A robot needs a housing that stands behind its pedestal and reaches forward over the shoulder joint, to hold a board tray, backup cells and wiring that is reached from behind and above; x counts rearward from the shoulder axis, z up from the table. It bolts to the pedestal's rear face at x 166 with four M8 at y ±19, z 28 and 90, and two 6 mm dowels at y ±40, z 59, round a 36 mm cable hole at z 59, and carries the tray on four M4 at x −42 and 128, y ±30, z 238. Also on M4 go a connector panel and a service cover at the rear, at y ±34, z 17 and 150 and z 172 and 360; a two-part lid on a seat at z 449, at x −53 and 110, y ±53, x 88, y ±58 and x 160, y ±42.5; and, inside the column at x 181, two cable clips at y ±20, z 182 and an earth screw at y −20, z 200. The floor needs a 20 mm hole on the shoulder axis, J1, for the key to the motor's shaft screw, and one at x 0, y −70 for the 6 mm pin that gauges the arm's zero. The arm, with its top at z 209, swings 130° each way from straight ahead beneath it, and just beyond that a 20 mm bumper on a 116 mm radius, z 209 to 236, strikes its flanks with up to 8 kN; we make 1,500 a year and cannot heat-treat castings ourselves.

The shape is hollow above and below a narrow throat, so it is sand cast in A356 on a core, with 4 mm walls and 6.5 mm at the rear. Two rear windows, 56 mm wide, and the top opening give access to the wiring.

The front is round at R90 and the flanks close at 12° a side, so the bumper lands at 132.5°. There the wall is 10 mm thick over a 26 mm pad, and a rib ties the two pads. The underside clears the arm by 2.4 mm at the middle.

The column is 44 mm deep, from x 168 to 212. Its front corners are rounded R10 to let the arm pass, and 20 mm beads behind them lead the stop's load down toward the bolts. The foot is 10 mm thick, 9 mm under the screw heads.

Round each dowel a pad thickens the foot to 13 mm, because of the 8 kN blow. Its 7.8 kN sideways, at z 225, acts 166 mm above the middle of the screws and makes 1.3 kN m. Four M8 at about 18 kN each, with friction of 0.15 on a 36 mm radius, hold 0.4 kN m. The dowels, 80 mm apart, must take the other 0.9 kN m, or 11 kN each up and down, and the 7.8 kN sideways too, or 4 kN each; together that is 12 kN each. Dowels of 6 mm that stand 6 mm into the foot would press on it with over 300 N/mm², where A356-T6 yields at about 200, and the housing would be knocked askew. With the pads, pins of 6 x 24 stand 12 mm into the foot and press on it with 12,000 / (6 x 12), or about 167 N/mm². Their other half goes into the pedestal's present holes, where the wall is 11 mm thick and bears about 182 N/mm². The pedestal is A356 too, so its designer is asked to have it T6 treated as well. The pins must be hardened, as the 12 kN shears each with about 420 N/mm².

Seats and holes are milled after casting. The casting should go out for T6 treatment first, because of the 8 kN blow.

CAD program (FreeCAD, mm):

```python
"""Shoulder housing."""

import math
import FreeCAD as App
import Part
from FreeCAD import Vector

DRAFT, CORE_DRAFT = 1, 1.5
STOCK = 2  # machining allowance on castings
PITCH = {3: 0.5, 4: 0.7, 5: 0.8, 6: 1, 8: 1.25}
CLEAR = {3: 3.4, 4: 4.5, 5: 5.5, 6: 6.6, 8: 9}
SINK = {3: 6, 4: 8, 5: 10, 8: 16}
RUN_OUT = 3  # pitches of core hole under a blind thread


def polar(radius, angle, centre=(0, 0)):
    return centre[0] + radius * math.cos(math.radians(angle)), centre[1] + radius * math.sin(math.radians(angle))


def grid(xs, ys):
    return [(x, y) for x in xs for y in ys]


def both(v):
    return -v, v


def mirrored(points):
    return [(x, side) for x, y in points for side in both(y)]


PEDESTAL_R, PEDESTAL_TOP, FLANK = 90, 109, 12
DOWEL = 6
BASE_REAR = 166
NECK_TOP = 149
COLUMN_BOLTS, COLUMN_DOWELS = grid(both(19), (28, 90)), grid(both(40), [59])  # y and z
DOWEL_SLIP = DOWEL + 0.03
DOWEL_PAD = (32, 16, 13)  # thickens the foot round each dowel, which takes most of the stop's blow, and runs into the flank: width, height, foot's thickness there
CABLE_WAY, CABLE_WAY_Z = 36, 59
MARK = (3, 14, 1.5)
MASTER_AT = {"J1": (0, -70), "J2": (-76, 0)}  # J1's hole is in this floor: with the arm straight ahead, a 6 mm gauge pin passes through it into the arm; J2's is in another part
HOUSING_BOTTOM, HOUSING_TOP, HOUSING_REAR, COLUMN_FRONT = 213, 452, 212, 168
HOUSING_BEVEL, BEVEL_BLEND, HOUSING_EDGE, COLUMN_BLEND = (48, 30), 20, 6, 6
COLUMN_CORNER = 10  # the inner arm clears the column's front corners until its bumper is pressed flat
COLUMN_BEAD = (20, 80, 236)  # a bead backs each corner and leads the stop's load down to the bolts: size, from and to
HOUSING_WALL, COLUMN_FOOT, COLUMN_FLANGE, REAR_WALL, LEDGE, LID_THREAD = 4, 2, 9, 6.5, 7, 6.5
KEY_WAY = 20  # through tray and floor on the J1 axis, to the screw that frees the motor from its wave generator
LID_R = 82
LID_Z = 449
LID_END = 169
LID_LAP = 12
LID_SCREWS, CONDUIT_PLATE_SCREWS = mirrored([(-53, 53), (88, 58)]), mirrored([(110, 53), (160, 42.5)])
WINDOW_WIDTH = 56
PANEL_WINDOW, SERVICE_WINDOW = (17, 150), (172, 360)  # from and to
SERVICE_SCREWS, PANEL_SCREWS = grid(both(34), SERVICE_WINDOW), grid(both(34), PANEL_WINDOW)
TRAY_Z = 238
TRAY_THREAD = 10
TRAY_SCREWS = grid((-42, 128), both(30))
CLIP_X, CLIP_SCREWS, EARTH_AT = 181, grid(both(20), [182]), (-20, 200)  # bosses in the column, behind the service cover
STOP_PAD, STOP_PAD_X, STOP_RIB = (26, 10), {"J1": 76, "J2": 209}, 5  # a pad, long and thick, backs each spot that a bumper meets, and a rib ties the two


def lean(height, angle=DRAFT):
    return height * math.tan(math.radians(angle))


def level(z):
    return App.Placement(Vector(0, 0, z), App.Rotation())


def across(x):
    """The plane square to the X axis, with its own axes along Y and Z."""
    return App.Placement(Vector(x, 0, 0), App.Rotation(Vector(1, 1, 1), 120))


def joined(arcs):
    """A closed wire of arcs, each given by three points, and lone corners, with straight lines between them."""
    arcs = [[Vector(*point) for point in arc] for arc in arcs]
    edges = []
    for arc, following in zip(arcs, arcs[1:] + arcs[:1]):
        if len(arc) == 3:
            edges.append(Part.Arc(*arc).toShape())
        edges.append(Part.LineSegment(arc[-1], following[0]).toShape())
    return Part.Wire(edges)


def outline(corners, inset=0):
    """A counterclockwise polygon of corners (x, y, radius), drawn in by the inset."""
    points = [Vector(x, y, 0) for x, y, _ in corners]
    arcs = []
    for i, (_, _, radius) in enumerate(corners):
        before = (points[i] - points[i - 1]).normalize()
        after = (points[(i + 1) % len(points)] - points[i]).normalize()
        inward = Vector(-before.y, before.x, 0)
        bend = (before.x * after.y - before.y * after.x) / (1 + before.dot(after))  # tangent of half the turn
        corner = points[i] + (inward - before * bend) * inset
        if not radius:
            arcs.append([corner])
            continue
        sign = 1 if bend > 0 else -1
        radius -= sign * inset
        start, end = corner - before * (radius * abs(bend)), corner + after * (radius * abs(bend))
        centre = start + inward * (sign * radius)
        arcs.append([start, centre + (corner - centre).normalize() * radius, end])
    return joined(arcs)


def slot(length, width):
    r = width / 2
    a = length / 2 - r
    return joined([[(a, -r), (a + r, 0), (a, r)], [(-a, r), (-a - r, 0), (-a, -r)]])


def prism(plane, wire, height):
    body = Part.Face(wire).extrude(Vector(0, 0, height))
    body.Placement = plane
    return body


def rounds(plane, points, d, depth):
    """Round holes or studs from the plane; a negative depth goes against its normal."""
    along = plane.Rotation.multVec(Vector(0, 0, depth))
    return [Part.makeCylinder(d / 2, abs(depth), plane.multVec(Vector(x, y, 0)), along) for x, y in points]


def tapped(plane, points, size, depth):
    """Blind threads, with the core hole under them."""
    return (rounds(plane, points, size, depth)
            + rounds(plane, points, size - PITCH[size], depth + math.copysign(RUN_OUT * PITCH[size], depth)))


def drafted(plane, corners, height):
    """The outline on the plane, drawn out with draft."""
    near, far = outline(corners), outline(corners, lean(height))
    near.Placement = plane
    far.Placement = plane * level(height)
    return Part.makeLoft([near, far], True, True)


def both_sides(half):
    return half.fuse(half.mirror(Vector(0, 0, 0), Vector(0, 1, 0))).removeSplitter()


def bosses(points, d, z0, z1, draft=CORE_DRAFT):
    """Cast bosses that rise from z0 and are d across at z1."""
    height = abs(z1 - z0)
    return [Part.makeCone(d / 2 + lean(height, draft), d / 2, height, Vector(x, y, z0), Vector(0, 0, z1 - z0)) for x, y in points]


def half_width(radius, x):
    return radius / math.cos(math.radians(FLANK)) - lean(x, FLANK)


def drop(radius, rear, corner):
    """Plan of base and housing: round in front, with flanks that close toward a flat rear."""
    side = 90 - FLANK
    x, y = rear - corner, half_width(radius - corner, rear - corner)
    return joined([
        [polar(radius, side), (-radius, 0), polar(radius, -side)],
        [polar(corner, -side, (x, -y)), polar(corner, -side / 2, (x, -y)), (rear, -y)],
        [(rear, y), polar(corner, side / 2, (x, y)), polar(corner, side, (x, y))],
    ])


def side_view(corners, depth):
    """A side view, drawn out with draft from the parting at y = 0 to the side of negative y."""
    return drafted(App.Placement(Vector(0, 0, 0), App.Rotation(Vector(1, 0, 0), 90)), corners, depth)


def arm_slot():
    """The room in which the inner arm swings: under the housing and round the column's front, with draft from the parting."""
    half, out = half_width(PEDESTAL_R, BASE_REAR), PEDESTAL_R + 20
    corner = (COLUMN_FRONT + lean(half), half)
    behind = polar(3 * COLUMN_CORNER, -FLANK, corner)
    plan = outline([(-out, 0, 0), (COLUMN_FRONT, 0, 0), (*corner, COLUMN_CORNER), (*behind, 0), (behind[0], out, 0), (-out, out, 0)])
    near, far = -1, out + 1
    heights = outline([
        (near, PEDESTAL_TOP + lean(half - near), 0), (far, PEDESTAL_TOP + lean(half - far), 0),
        (far, HOUSING_BOTTOM + lean(far - PEDESTAL_R), 0), (near, HOUSING_BOTTOM + lean(near - PEDESTAL_R), 0),
    ])
    room = prism(level(0), plan, HOUSING_TOP).common(prism(across(-out - 1), heights, out + HOUSING_REAR + 20))
    for z, blend in ((HOUSING_BOTTOM, COLUMN_BLEND), (PEDESTAL_TOP, COLUMN_BLEND / 2)):
        spot = Part.Vertex(*corner, z)
        edges = [e for e in room.Edges if abs(e.CenterOfMass.z - z) < blend]
        edges.sort(key=lambda e: e.distToShape(spot)[0])
        room = room.makeFillet(blend, edges[:3])
    return both_sides(room)


def stop_backing(joint, radius):
    """Plan of the pads behind a stop's two contacts and of the rib between them; the pads stand on the flanks of the drop with this radius."""
    x, pad, rib = STOP_PAD_X[joint], STOP_PAD[0] / 2, STOP_RIB / 2
    upper = [
        (x + rib, half_width(radius, x + rib), 3), (x + pad, half_width(radius, x + pad), 3), (x + pad, PEDESTAL_R, 0),
        (x - pad, PEDESTAL_R, 0), (x - pad, half_width(radius, x - pad), 3), (x - rib, half_width(radius, x - rib), 3),
    ]
    return upper + [(px, -py, r) for px, py, r in reversed(upper)]


def housing_openings(out):
    """The top opening with its rebate and both rear windows, run out so far beyond the skin."""
    openings = [
        prism(level(LID_Z - LID_THREAD - 1), drop(LID_R - LID_LAP, LID_END - 3, 6), LEDGE + 1),
        prism(level(LID_Z), drop(LID_R, LID_END + 1, 5), HOUSING_TOP - LID_Z + out),
    ]
    half = WINDOW_WIDTH / 2
    for low, high in (SERVICE_WINDOW, PANEL_WINDOW):
        window = outline([(-half, low, 6), (half, low, 6), (half, high, 6), (-half, high, 6)])
        openings.append(prism(across(HOUSING_REAR - REAR_WALL - 1), window, REAR_WALL + 1 + out))
    return openings


def housing_room():
    wall, rear, top = HOUSING_WALL, HOUSING_REAR - REAR_WALL, HOUSING_TOP - LEDGE
    floor, front, flange = HOUSING_BOTTOM - lean(PEDESTAL_R) + wall, COLUMN_FRONT + wall, BASE_REAR + COLUMN_FLANGE + 1
    size, low, high = COLUMN_BEAD
    beads = []
    for bead in rounds(level(low), [(front, y) for y in both(half_width(PEDESTAL_R - wall, front))], size, high - low):
        beads.append(bead.makeFillet(size / 2 - 2, [e for e in bead.Edges if isinstance(e.Curve, Part.Circle)]))
    side = [(-100, floor), (front, floor), (front, PEDESTAL_TOP + 10), (flange, PEDESTAL_TOP - 6), (flange, COLUMN_FOOT + 6), (rear + 10, COLUMN_FOOT + 6),
            (rear + 10, HOUSING_TOP - HOUSING_BEVEL[1] - 7), (HOUSING_REAR - HOUSING_BEVEL[0] + 3, top), (-100, top)]
    throat = (front, floor)
    half = side_view([(*corner, COLUMN_BLEND + wall if corner == throat else COLUMN_BLEND) for corner in side], PEDESTAL_R)
    half = half.common(prism(level(0), drop(PEDESTAL_R - wall, rear, COLUMN_BLEND), HOUSING_TOP))
    spot = Part.Vertex(0, -PEDESTAL_R, floor)
    edge = min(half.Edges, key=lambda e: e.distToShape(spot)[0])
    room = both_sides(half.makeFillet(wall, [edge]))  # round the floor and down the column's corners
    pads = [prism(across(BASE_REAR) * App.Placement(Vector(y, z, 0), App.Rotation()), slot(*DOWEL_PAD[:2]), DOWEL_PAD[2]) for y, z in COLUMN_DOWELS]
    for solids in (
        beads,
        bosses(TRAY_SCREWS, 12, floor, TRAY_Z),
        bosses(LID_SCREWS + CONDUIT_PLATE_SCREWS, 9, top, LID_Z - LID_THREAD, 10),
        [drafted(level(floor), stop_backing("J1", PEDESTAL_R - STOP_PAD[1]), TRAY_Z - 1 - floor)],
        rounds(across(CLIP_X), [*CLIP_SCREWS, EARTH_AT], 12, COLUMN_FRONT - CLIP_X),
        pads,
    ):
        room = room.cut(solids)
    return room.removeSplitter()


def housing_skin():
    rear, pad, crown = HOUSING_REAR + STOCK, BASE_REAR - STOCK - 1, lean(PEDESTAL_R)
    run, fall = HOUSING_BEVEL
    top = HOUSING_TOP + crown / 2
    skin = both_sides(side_view([(-100, NECK_TOP, 0), (pad, NECK_TOP, 0), (pad, COLUMN_FOOT, 0), (rear, COLUMN_FOOT, 0),
                                 (rear, HOUSING_TOP - fall, BEVEL_BLEND), (HOUSING_REAR - run, top, BEVEL_BLEND), (-100, top, 0)], PEDESTAL_R + 2))
    skin = skin.common(prism(level(0), drop(PEDESTAL_R, rear + 20, 5), HOUSING_TOP + 10))
    edges = [e for e in skin.Edges if abs(e.CenterOfMass.y) > 40 and (e.CenterOfMass.z > HOUSING_TOP - fall or e.CenterOfMass.x > HOUSING_REAR)]
    return skin.makeFillet(HOUSING_EDGE, edges).cut(arm_slot())


rear, front, under = across(HOUSING_REAR), across(BASE_REAR), level(HOUSING_BOTTOM - 2)
housing = housing_skin().cut(housing_room())
for opening in housing_openings(10):
    housing = housing.cut(opening)
housing = housing.cut(Part.makeBox(10, 2 * PEDESTAL_R + 20, HOUSING_TOP + 10, Vector(HOUSING_REAR, -PEDESTAL_R - 10, 0)))
housing = housing.cut(Part.makeBox(2 * STOCK, 2 * PEDESTAL_R, PEDESTAL_TOP + 10, Vector(BASE_REAR - 2 * STOCK, -PEDESTAL_R, 0)))
zero = across(-PEDESTAL_R) * App.Placement(Vector(0, HOUSING_BOTTOM, 0), App.Rotation(Vector(0, 0, 1), 90))
for holes in (
    rounds(front, COLUMN_BOLTS, CLEAR[8], COLUMN_FLANGE + 2),
    rounds(across(BASE_REAR + COLUMN_FLANGE), COLUMN_BOLTS, SINK[8], 2),
    rounds(front, COLUMN_DOWELS, DOWEL_SLIP, DOWEL_PAD[2] + 1),
    rounds(front, [(0, CABLE_WAY_Z)], CABLE_WAY, COLUMN_FLANGE + 2),
    tapped(across(CLIP_X), [*CLIP_SCREWS, EARTH_AT], 4, -7),
    rounds(rear, SERVICE_SCREWS + PANEL_SCREWS, 4, -REAR_WALL - 1),
    rounds(level(LID_Z), LID_SCREWS + CONDUIT_PLATE_SCREWS, 4, -LID_THREAD),
    rounds(under, TRAY_SCREWS, 4, TRAY_Z + 2 - HOUSING_BOTTOM),
    rounds(level(TRAY_Z - TRAY_THREAD), TRAY_SCREWS, CLEAR[5], HOUSING_BOTTOM - TRAY_Z),
    rounds(under, [(0, 0)], KEY_WAY, 2 * HOUSING_WALL),
    rounds(under, [MASTER_AT["J1"]], DOWEL, 2 * HOUSING_WALL),
    [prism(zero, slot(2 * MARK[1], MARK[0]), MARK[2])],  # zero mark
):
    housing = housing.cut(holes)

result = housing.removeSplitter()
Part.show(result)
```
